The last gear of a servo is also its output shaft; 50,000 a year, greased, stalling at 1.35 N m with 112 N of side pull 18.4 mm above the datum, its toothed wheel's underside. It is driven by 11 hardened teeth (module 0.5, 20 degrees, shift +0.35) at 11.01 mm, from -0.05 to 3.9 mm, in a room of 8.7 mm radius. A 6 x 12 x 3 bearing on a fixed spigot holds it by the outer ring from -2.3 mm, another by the inner ring from 6.8 mm; a 6 x 1 O-ring runs at 10.9 to 11.9 mm, and the lever needs a 25-tooth spline, 5.9 over 5.4 mm, from 12.4 to 15.7 mm, with an M3 x 6 screw. A sensor's block, 5.2 x 4 x 2.4 mm with a gate mark on one long side, enters from below until its underside is at 0.9 mm, and fixed blocks beyond 6.4 mm radius, above 3.8 mm, must stop it at ±95 degrees. At mid-travel the stop points away from the driving teeth, and the long sides of the sensor's block are turned 30 degrees anticlockwise from it, seen from above.

Wheel, hub, shaft, stop and spline share one axis and one torque, so I make them in one piece. Cutting this from bar would waste most of it, and the lug and the block's pocket are awkward to machine. Metal injection moulding in 16MnCr5 forms them all; the thread, hardening of the wheel and grinding of both bearing seats follow.

Thirty-three teeth with a shift of -0.35 reach 17.15 mm, just inside the room. The 3.5 mm face carries 164 N. Below it a 14.4 mm hub surrounds the lower bearing with 1.2 mm of wall, and above it a 5.99 mm journal slides into the upper one.

A lug 2.4 mm wide reaches 8.5 mm from the axis and meets the fixed blocks flat. At the spline's root, bored for M3, stall twists the shaft to about 48 MPa.

The pocket grips the sensor's block by 0.04 mm. Reliefs on both long sides clear its gate mark whichever way it goes in, and a 2.6 mm core hole evens the walls.

CAD program (build123d, mm):

```python
"""Output gear. Hub, wheel, stop lug, journal and spline in one; its origin is the wheel's underside. With stock it is the moulded blank."""

import math
from collections import namedtuple
from build123d import *

draft_angle = 0.6
lead_in = 0.3
root_radius = 0.3
pad_bottom = 36.6
Gear = namedtuple("Gear", "module teeth shift backlash")
pressure_angle = 20
output_wheel = Gear(0.5, 33, -0.35, 0.02)
end_float = 0.05
light_press = 0.01
plastic_press = 0.04
output_z, output_face, shaft_end = 29.8, 3.5, 45.5
bearing, ring_wall = (6, 12, 3), 0.75  # bore, outside, width
lower_bearing_z, upper_bearing_z, journal_play, ring_relief = 27.5, pad_bottom, 0.01, 0.2
gear_hub_d, shoulder_d, shoulder_z, core_hole, core_web = 14.4, 7.2, upper_bearing_z - 2 * end_float, 2.6, 1.2
spline_teeth, spline_d, spline_root, spline_land, spline_length = 25, 5.9, 5.4, 0.16, 3.3  # 25T servo spline
horn_screw = (3, 6)
thread_depth = 5.8
tap_drill, tap_drill_depth, drill_point = 2.5, 6.8, 0.75
coupler_size = (5.2, 4, 2.4)
coupler_radius = 0.8
coupler_z = lower_bearing_z + bearing[2] + ring_relief
gate_relief = (2.2, 0.7, 1.2)
lug_width, lug_radius, lug_top = 2.4, 8.5, 36.2
horn_z = shaft_end - spline_length
pot_angle = 30
ON_FLOOR = (Align.CENTER, Align.CENTER, Align.MIN)
HANGING = (Align.CENTER, Align.CENTER, Align.MAX)


def polar(radius, angle):
    return radius * math.cos(math.radians(angle)), radius * math.sin(math.radians(angle))


def level(z):
    return Plane.XY.offset(z)


def tip_d(gear):
    return gear.module * (gear.teeth + 2 + 2 * gear.shift)


def root_d(gear):
    return gear.module * (gear.teeth - 2.5 + 2 * gear.shift)


def toothed(gear, outside=None):
    """Involute teeth with round roots and one tooth on +X; outside cuts them short."""
    angle, pitch = math.radians(pressure_angle), gear.module * gear.teeth / 2
    base, root, tip = pitch * math.cos(angle), root_d(gear) / 2, (outside or tip_d(gear)) / 2
    thickness = gear.module * (math.pi / 2 + 2 * gear.shift * math.tan(angle)) - gear.backlash

    def half_tooth(radius):
        roll = math.acos(min(1, base / radius))
        return math.degrees(thickness / (2 * pitch) + math.tan(angle) - angle - math.tan(roll) + roll)

    foot = root + 0.3 * gear.module
    radii, step, edges = [foot + (tip - foot) * k / 5 for k in range(6)], 360 / gear.teeth, []
    for middle in (k * step for k in range(gear.teeth)):
        rising = [Vector(polar(r, middle - half_tooth(r))) for r in radii]
        falling = [Vector(polar(r, middle + half_tooth(r))) for r in reversed(radii)]
        edges += [
            Edge.make_spline(rising),
            Edge.make_three_point_arc(rising[-1], polar(tip, middle), falling[0]),
            Edge.make_spline(falling),
            Edge.make_three_point_arc(falling[-1], polar(root, middle + step / 2), polar(foot, middle + step - half_tooth(foot))),
        ]
    return Face(Wire(edges))


def serration(grow=0):
    """The spline's section with one tooth on +X, larger in diameter by grow."""
    step = 360 / spline_teeth
    corners = [(d, middle + side * spline_land / 2) for d, middle in ((spline_d, 0), (spline_root, 0.5)) for side in (-1, 1)]
    return Face(Wire.make_polygon([polar((d + grow) / 2, (k + share) * step) for k in range(spline_teeth) for d, share in corners]))


def drafted(plan, z_to, angle=draft_angle):
    """A plan drawn out to height z_to, narrowing by the mould's draft."""
    z = plan.faces()[0].center().Z
    prisms = [Solid.extrude(face, (0, 0, z_to - z)) for face in plan.faces()]
    return [prism.draft(prism.faces().filter_by(Axis.Z, reverse=True), Plane((0, 0, z), z_dir=(0, 0, z_to - z)), angle) for prism in prisms]


def bore(d, z_from, z_to, mouth=0, taper=0):
    """A round body or hole along Z. As a hole it may have a lead-in of mouth at z_from, and narrow from there by taper degrees."""
    way, end = math.copysign(1, z_to - z_from), d / 2 - abs(z_to - z_from) * math.tan(math.radians(taper))
    with BuildPart() as cutter:
        with BuildSketch(Plane.XZ):
            entry = [(d / 2 + mouth, z_from), (d / 2, z_from + way * mouth)] if mouth else [(d / 2, z_from)]
            Polygon((0, z_from), *entry, (end, z_to), (0, z_to), align=None)
        revolve(axis=Axis.Z)
    return cutter.part


stock = 0

hub_z, journal_z, spline_z, top = (z - output_z for z in (lower_bearing_z, shoulder_z, horn_z - lead_in, shaft_end))
seat_z, pocket_z = hub_z + bearing[2], coupler_z - output_z
blank_draft = draft_angle if stock else 0
with BuildPart() as gear:
    extrude(toothed(output_wheel), output_face, dir=(0, 0, 1))
    add(bore(gear_hub_d, 0, hub_z, taper=draft_angle))
    add(bore(shoulder_d, output_face, journal_z, taper=draft_angle))
    with BuildSketch(level(output_face), mode=Mode.PRIVATE) as lug:
        with Locations((lug_radius / 2, 0)):
            RectangleRounded(lug_radius, lug_width, root_radius)
    add(drafted(lug.sketch, lug_top - output_z))
    add(bore(bearing[0] - journal_play + 2 * stock, journal_z, spline_z, taper=blank_draft))
    with Locations((0, 0, spline_z)):
        Cone((bearing[0] - journal_play) / 2, spline_root / 2 - 0.05, lead_in, align=ON_FLOOR)
    with BuildPart():
        extrude(serration().moved(Pos(0, 0, spline_z)), top - spline_z, dir=(0, 0, 1))
        with Locations((0, 0, spline_z)):
            Cone(spline_root / 2 - 0.1 + top - spline_z, spline_root / 2 - 0.1, top - spline_z, align=ON_FLOOR, mode=Mode.INTERSECT)

    # Horn screw's thread, seat of the lower bearing, pocket for the coupler with reliefs for its gate, and a core that evens the walls
    if stock:
        add(bore(tap_drill - 2 * stock, top, top - tap_drill_depth, taper=draft_angle), mode=Mode.SUBTRACT)
    else:
        add(bore(horn_screw[0], top, top - thread_depth), mode=Mode.SUBTRACT)
        add(bore(tap_drill, top, top - tap_drill_depth), mode=Mode.SUBTRACT)
        with Locations((0, 0, top - tap_drill_depth)):
            Cone(0, tap_drill / 2, drill_point, align=HANGING, mode=Mode.SUBTRACT)
    add(bore(bearing[1] - light_press - 2 * stock, hub_z, seat_z, lead_in + stock, blank_draft), mode=Mode.SUBTRACT)
    add(bore(bearing[1] - 2 * ring_wall, seat_z, pocket_z), mode=Mode.SUBTRACT)
    with BuildSketch(level(pocket_z)):
        RectangleRounded(*(size - plastic_press for size in coupler_size[:2]), coupler_radius, rotation=pot_angle)
    extrude(amount=coupler_size[2], mode=Mode.SUBTRACT)
    with BuildSketch(level(pocket_z)):
        RectangleRounded(gate_relief[0], coupler_size[1] + 2 * gate_relief[1], root_radius, rotation=pot_angle)
    extrude(amount=gate_relief[2], mode=Mode.SUBTRACT)
    add(bore(core_hole, pocket_z, top - tap_drill_depth - drill_point - core_web, taper=draft_angle), mode=Mode.SUBTRACT)

result = gear.part
```
